A robot shows its state by light round its wrist, just behind the tool. Height zero is a shoulder on the wrist's end, from radius 41.5 to 44 mm.

- The tool flange closes the space at height 5. Foam, 0.65 thick when squeezed, lies on both faces.
- Inside the shoulder a crown stands from radius 35 to 41.5. Six slots, 4 wide with their floor at 0.3, cross it every 60°.
- Within radius 35 the flange's pilot comes down to 3.5.
- Six lamps sit on a board at height -24.6, at radius 31.5, in line with the slots.
- The light must show at the rim, and the rim must keep out splashes.
- No load. 0 to 50 °C.
- 1,000 a year.

The lamps lie 25 mm below the rim and 12 mm inside it, so the light has to travel and turn. Clear PC does both, and moulding makes ring, spokes and pipes in one piece.

Six round pipes reach down 22.5 mm and end 2.75 mm over the board, which leaves room for the lamps. They taper from 2.6 to 2.0 mm, so they draw from the mould. Each ends under a 45° facet. That is steeper than PC's critical angle of 39°, so the light is reflected outward along a spoke without any coating.

The spokes are 3 mm wide in the 4 mm slots and 2.6 high, which keeps them 0.25 under the flange's pilot. The ring itself is 3.7 mm high, what the two foam seals leave of the 5.

The model, in CadQuery:

```python
"""Light ring. Each pipe ends under a 45 degree facet, which turns its light out along a spoke to the rim.

z = 0 is the ring's lower face, which lies on the foam 0.65 above the brief's height zero."""

import cadquery as cq

THIN_GASKET = 0.65
END_R = 44
LIGHT_H = 5
CROWN_R = 41.5
PIPE_CIRCLE = 31.5
PIPE_L = 22.5
PIPE_D = 2.6
PIPE_ANGLES = (30, 90, 150, 210, 270, 330)

high, inner, heel = LIGHT_H - 2 * THIN_GASKET, CROWN_R + 0.2, PIPE_CIRCLE - PIPE_D / 2 - 0.1

facet = (
    cq.Workplane("XZ")
    .polyline([(heel - 1, -0.7), (heel + 3, 3.3), (heel - 1, 3.3)])
    .close()
    .extrude(PIPE_D, both=True)
)
pipe = cq.Workplane(
    obj=cq.Solid.makeCone(PIPE_D / 2 - 0.3, PIPE_D / 2, PIPE_L, pnt=cq.Vector(PIPE_CIRCLE, 0, -PIPE_L))
)
spoke = (
    cq.Workplane("XY")
    .center((heel + inner + 1) / 2, 0)
    .rect(inner + 1 - heel, PIPE_D + 0.4)
    .extrude(PIPE_D, taper=2)
    .cut(facet)
    .union(pipe)
)

ring = (
    cq.Workplane("XZ")
    .polyline([(inner, 0), (END_R, 0), (END_R - 0.1, high), (inner + 0.1, high)])
    .close()
    .revolve(360, (0, 0, 0), (0, 1, 0))
)
for a in PIPE_ANGLES:
    ring = ring.union(spoke.rotate((0, 0, 0), (0, 0, 1), a))

result = ring
```
